Each arm of a drone ends in a position lamp, and this lens closes the tube and covers the light. The tube is 45 mm outside and 42 mm inside; a lamp board, 44.6 mm across and 1.6 mm thick, lies against its end face, which is the datum, and needs 8 mm free in front for its diodes. Behind the datum the lens may reach 8 mm along the tube before it meets the motor mount; it must also trap the board, pass coloured light, and stand sun, rain and the odd knock, at 960 a year.

Tinted polycarbonate passes the light and survives knocks, and at 960 a year a small injection mould pays.

A skirt 7 mm long, with a 45.2 mm bore, slips over the tube and leaves room for adhesive. It stops 1 mm short of the motor mount. In front of the board the bore steps down to 43 mm. That shoulder overlaps the board's edge by 0.8 mm and holds it on the tube's end, so the board needs no screws.

The diodes get 10.8 mm of depth. The front wall is 2.6 mm, and the whole lens is 50 mm across and 22 mm long. A 9 mm outer radius, followed by a smaller one inside, keeps the wall fairly even round the corner. The outside leans 1.5° so that it leaves the mould.

The model, in build123d:

```python
"""Lamp lens."""

import math
from build123d import *

UP = (Align.CENTER, Align.CENTER, Align.MIN)
BOND = 0.2  # play across a bonded tube joint
BRANCH_D = 45
LENS_D, LENS_SKIRT, LENS_H, LENS_WALL, LENS_EDGE, LENS_BORE = 50, 7, 15, 2.6, 9, 43
BOARD_T = 1.6


def lens_room():
    """A skirt for the tube's end, a shoulder that holds the board on it, and the room for the diodes."""
    skirt, depth = (BRANCH_D + BOND) / 2, LENS_H - LENS_WALL - BOARD_T
    with BuildPart() as room:
        with Locations((0, 0, BOARD_T)):
            Cone(LENS_BORE / 2, LENS_BORE / 2 - 0.2, depth, align=UP)
        fillet(room.edges().group_by(Axis.Z)[-1], LENS_EDGE - LENS_WALL - 1)
        with Locations((0, 0, -LENS_SKIRT)):
            Cone(skirt + 0.05, skirt - 0.05, LENS_SKIRT + BOARD_T, align=UP)
    return room.part


lean = math.tan(math.radians(1.5))
with BuildPart() as lens:
    with Locations((0, 0, -LENS_SKIRT)):
        Cone(LENS_D / 2, LENS_D / 2 - (LENS_SKIRT + LENS_H) * lean, LENS_SKIRT + LENS_H, align=UP)
    fillet(lens.edges().group_by(Axis.Z)[-1], LENS_EDGE)
    add(lens_room(), mode=Mode.SUBTRACT)

result = lens.part
```
